Each side of the landing craft has a post frame that carries the ramp's rope. It stands on two cross tubes of the deck frame and must come off with spanners. Design the foot between frame and tube.

Datum is the centre of the joint. Below lies a 50 mm wide aluminium box tube, running athwart, with sleeves for two M10 bolts at 45 mm to each side. Above stands or lies a 50 mm square aluminium tube with a 3 mm wall, centred, to be joined for good. A bolt head is 16 mm across flats and needs a socket round it.

The worst load comes if the ramp is winched hard against its stops: about 10 kN straight up on a foot. Salt spray throughout; 80 a year.

The uplift enters through the tube's walls, 25 mm from the centre, and leaves through bolts at 45 mm. So the plate bends over a 20 mm arm: 5 kN × 20 mm = 100 N m on each side. A plate 50 mm wide and 12 mm thick has 1,200 mm³ there, which gives 83 MPa. Next to a weld 6061 holds roughly 110. A 10 mm plate would see 120, so 12 it is.

It is laser-cut from 6061-T6, which welds to the tube above, and the two 11 mm bolt holes are drilled. The length of 124 mm leaves 17 mm beyond each hole centre, and the width matches the tubes. The corners have a 6 mm radius.

CAD program (FreeCAD, mm):

```python
"""Post foot."""

import FreeCAD as App
import Part
from FreeCAD import Vector

SIDES = (-1, 1)  # starboard, port
POST = (50, 50, 3)
FOOT_T, FOOT_BOLT = 12, 45


def block(x0, x1, y0, y1, z0, z1, r=0):
    """A box with its upright edges rounded to r."""
    box = Part.makeBox(x1 - x0, y1 - y0, z1 - z0, Vector(x0, y0, z0))
    if not r:
        return box
    upright = [e for e in box.Edges if e.BoundBox.ZLength > (z1 - z0) / 2]
    return box.makeFillet(r, upright)


def holes(d, centres, start, end):
    """Upright cylinders to cut, from one height to another."""
    return [Part.makeCylinder(d / 2, end - start, Vector(x, y, start)) for x, y in centres]


plate = block(-FOOT_BOLT - 17, FOOT_BOLT + 17, -POST[1] / 2, POST[1] / 2, 0, FOOT_T, r=6)
plate = plate.cut(holes(11, [(s * FOOT_BOLT, 0) for s in SIDES], 0, FOOT_T))

result = plate
Part.show(result)
```
